Each shoulder of a hand-led robot arm carries a small circuit board on top. We need the piece between board and shoulder. Datum: the middle of the piece on the shoulder's flat top, x outward.

- The board is 42 mm (x) by 33 mm, with 2.7 mm holes at 37 x 28 mm. Solder pins stand 1.6 mm out below it.
- It rests on four brass hexagon standoffs, M2.5, 6 mm long, 5 mm across flats. They must not turn when the board is screwed down.
- The shoulder top runs from x = -10.5 to 21 and is 48 mm wide. It has two holes for M2 x 10 tapping screws at y = ±9; their thread starts 4.5 mm below the surface.
- A wall stands at x = -33; keep 8 mm free before it for a lead.
- Plugs are pushed in and pulled out by hand. Indoor use.
- 200 pieces a year.

A flat plate is enough, printed in PLA with its pockets upward and no support. It is 46 mm square, which covers the board on all sides and ends 10 mm before the wall.

The standoffs sit in hexagon pockets, 5.4 mm across flats and 3 mm deep, so they can't turn. Countersunk M2.5 screws hold them from below through the remaining 2 mm, and their heads stay inside the plate so that it lies flat. With 3 mm of each standoff sunk, the board floats 3 mm above the plate, and the solder pins keep 1.4 mm of air.

The two fixing screws go in before the board. Their heads sink into the 5 mm plate and leave 1.4 mm under them. A 10 mm screw then has 10 - 1.4 - 4.5 = 4.1 mm of thread in the shoulder. The corners are bevelled by 3 mm.

CAD program (build123d, mm):

```python
"""Board plate."""

from functools import cache
from build123d import *

FIT = 0.2
LEAD_IN = 0.6
M2_CLEAR = 2.4
M2_HEAD = 4.4
TRAY_W = 46
TRAY_T = 5
TRAY_BEVEL = 3
TRAY_SCREW_Y, TRAY_SEAT = 9, 1.4
SPACER_AF = 5
SPACER_SUNK = 3
SPACER_CLEAR, SPACER_SINK = 2.9, 5.6  # countersunk M2.5 from below
BOARD_HOLES = (37, 28)
UP = (Align.CENTER, Align.CENTER, Align.MIN)
DOWN = (Align.CENTER, Align.CENTER, Align.MAX)
TRAY_SCREWS = [Pos(0, s * TRAY_SCREW_Y, TRAY_SEAT) for s in (-1, 1)]
SPACER_SCREWS = [at * Rot(180, 0, 0) for at in GridLocations(*BOARD_HOLES, 2, 2).local_locations]


@cache
def screw_way(clear, head, floor, reach):
    """Clearance hole below z = 0 and room for the head above it."""
    with BuildPart() as way:
        Cylinder(clear / 2, floor, align=DOWN)
        Cylinder(head / 2, reach, align=UP)
    return way.part


@cache
def make_board_plate():
    with BuildPart() as tray:
        with BuildSketch() as plan:
            Rectangle(TRAY_W, TRAY_W)
            chamfer(plan.vertices(), TRAY_BEVEL)
        extrude(amount=TRAY_T)
        chamfer(tray.edges().filter_by(Axis.Z, reverse=True), LEAD_IN)
        with BuildSketch(Plane.XY.offset(TRAY_T)):  # the pockets keep the spacers from turning
            with GridLocations(*BOARD_HOLES, 2, 2):
                RegularPolygon(SPACER_AF / 2 + FIT, 6, major_radius=False, rotation=30)
        extrude(amount=-SPACER_SUNK, mode=Mode.SUBTRACT)
        with Locations(*SPACER_SCREWS):
            CounterSinkHole(SPACER_CLEAR / 2, SPACER_SINK / 2, TRAY_T, counter_sink_angle=90)
        with Locations(*TRAY_SCREWS):
            add(screw_way(M2_CLEAR, M2_HEAD, TRAY_SEAT, TRAY_T), mode=Mode.SUBTRACT)
    return tray.part


result = make_board_plate()
```
